A hollow mast stands on the tail of a toy quadcopter and ends in a moulding mark that buyers shouldn't see; this piece caps it as a round styling feature. Measured from the mast's 6.8 mm shoulder, the mast rises 4 mm and narrows from 4.9 to 4.8 mm. Propeller tips pass 16 mm from its axis, so the cap must stay well inside that. It carries nothing but its own weight and the odd finger, never has to come off, and 50,000 are needed a year.

This is a cap without a load, so weight and looks decide. It is an ABS moulding with a 1.1 mm wall, 20 mm across and 6.3 mm high, which leaves 6 mm to the propeller tips. The top edge is rounded by 1.5 mm, and the skirt has 2 degrees of draft.

Inside, a tube stands on the mast's shoulder, which sets the height. Its bore is 5.0 mm at the closed end and 5.1 mm at the mouth, so adhesive has about 0.1 mm all round over the mast's 4 mm. A 0.3 mm chamfer helps it onto the mast. Since it never comes off, glue saves a screw and leaves the top plain. The skirt hangs 0.8 mm below the shoulder and hides the joint.

The bore ends 0.4 mm above the mast, which is the moulding mark's room. A cap 6 mm high would leave it only 0.1 mm, and a mark that stands prouder than that would lift the tube off the shoulder.

The tube's wall is 0.7 mm where it meets the 1.1 mm top, under two thirds of the top's. At 1.15 mm it would be thick enough to sink a ring into the face that buyers see. Draft thins the tube to 0.6 mm at its mouth, and the chamfer leaves 0.3 mm of that to stand on the shoulder. A finger's 50 N puts about 9 MPa on this rim, and ABS yields at about 40 MPa.

The model, in CadQuery:

```python
"""Knob. z runs up along the mast's axis, and the mast's shoulder is at z = 14.6."""

import math
import cadquery as cq

CAP_WALL = 1.1
TUBE_WALL = 0.65  # half way up; draft makes it 0.7 at the top, thin enough not to sink the face
DRAFT = 0.7  # on the tube and its bore
SLIP = 0.2
KNOB = 20
KNOB_TOP = 20.1  # puts the bore's end 0.4 above the mast, clear of its moulding mark
KNOB_H = 6.3
MAST = 4.8
MAST_SHOULDER = 14.6


def lean(length, angle=DRAFT):
    return length * math.tan(math.radians(angle))


def taper(d, start, end, angle=DRAFT):
    """A round boss, post or well that is d across at start and widens toward end."""
    length = abs(end - start)
    return (
        cq.Workplane("XZ")
        .polyline([(0, start), (d / 2, start), (d / 2 + lean(length, angle), end), (0, end)])
        .close()
        .revolve(360, (0, 0, 0), (0, 1, 0))
    )


knob = taper(KNOB - 0.4, KNOB_TOP, KNOB_TOP - KNOB_H, 2).faces(">Z").edges().fillet(1.5)
hollow = (
    taper(KNOB - 0.4 - 2 * CAP_WALL, KNOB_TOP - CAP_WALL, KNOB_TOP - KNOB_H, 2)
    .faces(">Z")
    .edges()
    .fillet(0.6)
)
tube = taper(MAST + SLIP + 2 * TUBE_WALL, MAST_SHOULDER, KNOB_TOP - CAP_WALL)
bore = taper(MAST + SLIP, KNOB_TOP - CAP_WALL, MAST_SHOULDER)

knob = knob.cut(hollow).union(tube).cut(bore)
knob = (
    knob.edges(cq.selectors.BoxSelector((-1, -1, MAST_SHOULDER - 0.01), (1, 1, MAST_SHOULDER + 0.01)))
    .edges(cq.selectors.RadiusNthSelector(0))
    .chamfer(0.3)
)

result = knob
```
